We need the larger wheel of a middle reduction stage in a mower's wheel drive. It turns a steel pinion on the same shaft.

The driving pinion is moulded in PA6-GF30: 12 teeth, module 1, 20 degree pressure angle, profile shift +0.3, at 28 mm centres. Your gear has 44 teeth. It is fixed to the pinion's knurled stub, 10.06 mm across, which can be cut to your width.

Along the shaft there are 8.5 mm between the neighbouring gear and the end of the axle, both of which turn. The motor's pinion, which also turns beside your gear's rim, stands 0.2 mm proud of the neighbouring gear, so 8.3 mm are free. The driving pinion's teeth cover all of that but the last 0.5 mm at the axle's end.

The gear carries 1.2 N m in normal work and 2.2 N m at peak, at 160 rpm, in grease inside a closed case. Each mower has two, so 40,000 a year.

At 2.2 N m the tooth force is 2,200 / 22 = 100 N. On a face of 6.7 mm that bends a steel tooth with about 40 MPa, so strength is no issue. But the glass fibres in the driving pinion wear soft steel. The gear therefore needs a sintered steel with about 0.6% carbon, and its teeth must be induction-hardened to a microhardness of at least 550 HV. The bore stays soft for the knurl.

Pressing and sintering suits 40,000 a year and gives finished teeth without cutting. The gear is a plain disc of one thickness, which fills evenly in the die and needs no stepped punches.

The width of 6.7 mm leaves 1.6 mm in all to the parts on either side, so that they don't rub. The teeth have a profile shift of -0.3, which balances the pinion's +0.3 and keeps the 28 mm centres.

The bore is 10 mm. The stub's knurl, 0.06 mm larger, bites into it and carries the torque without a key.

CAD program (CadQuery, mm):

```python
"""Second gear. z runs along the shaft, outward from the gear case's mounting face: the motor's pinion ends at -41.8, and the axle's end is at -33.5."""

import math
import cadquery as cq

BACKLASH = 0.12
SHIFT = 0.3
STAGES = [(1, 10, 46), (1, 12, 44), (1, 13, 43)]  # module, pinion, wheel, from the motor outward


def polar(radius, degrees):
    return radius * math.cos(math.radians(degrees)), radius * math.sin(math.radians(degrees))


def gear_outline(plane, module, teeth, shift):
    """Involute teeth of 20 degrees, the first along x."""
    pitch, angle = module * teeth / 2, math.radians(20)
    base, tip, root = pitch * math.cos(angle), pitch + module * (1 + shift), pitch - module * (1.25 - shift)

    def flank(radius, k, way):
        a = math.acos(base / max(radius, base))
        half = (math.pi / 2 + 2 * shift * math.tan(angle) - BACKLASH / 2 / module) / teeth + math.tan(angle) - angle - math.tan(a) + a
        return polar(radius, 360 * k / teeth + way * math.degrees(half))

    foot = max(base, root)
    middle = 0.55 * foot + 0.45 * tip
    outline = plane.moveTo(*flank(root, 0, -1))
    for k in range(teeth):
        if k > 0:
            outline = outline.lineTo(*flank(root, k, -1))
        if root < base:
            outline = outline.lineTo(*flank(foot, k, -1))
        outline = (
            outline.threePointArc(flank(middle, k, -1), flank(tip, k, -1))
            .lineTo(*flank(tip, k, 1))
            .threePointArc(flank(middle, k, 1), flank(foot, k, 1))
        )
        if root < base:
            outline = outline.lineTo(*flank(root, k, 1))
    return outline.close()


SECOND_Z = (-41.2, -34.5, -19.5)
PINION_STUB = 10.06  # knurled, and pressed into the second gear's bore of 10

z0, z1, _ = SECOND_Z
module, _, large = STAGES[1]

gear = (
    gear_outline(cq.Workplane("XY", origin=(0, 0, z0)), module, large, -SHIFT)
    .extrude(z1 - z0)
    .faces(">Z")
    .workplane(origin=(0, 0, 0))
    .hole(round(PINION_STUB))
)

result = gear
```
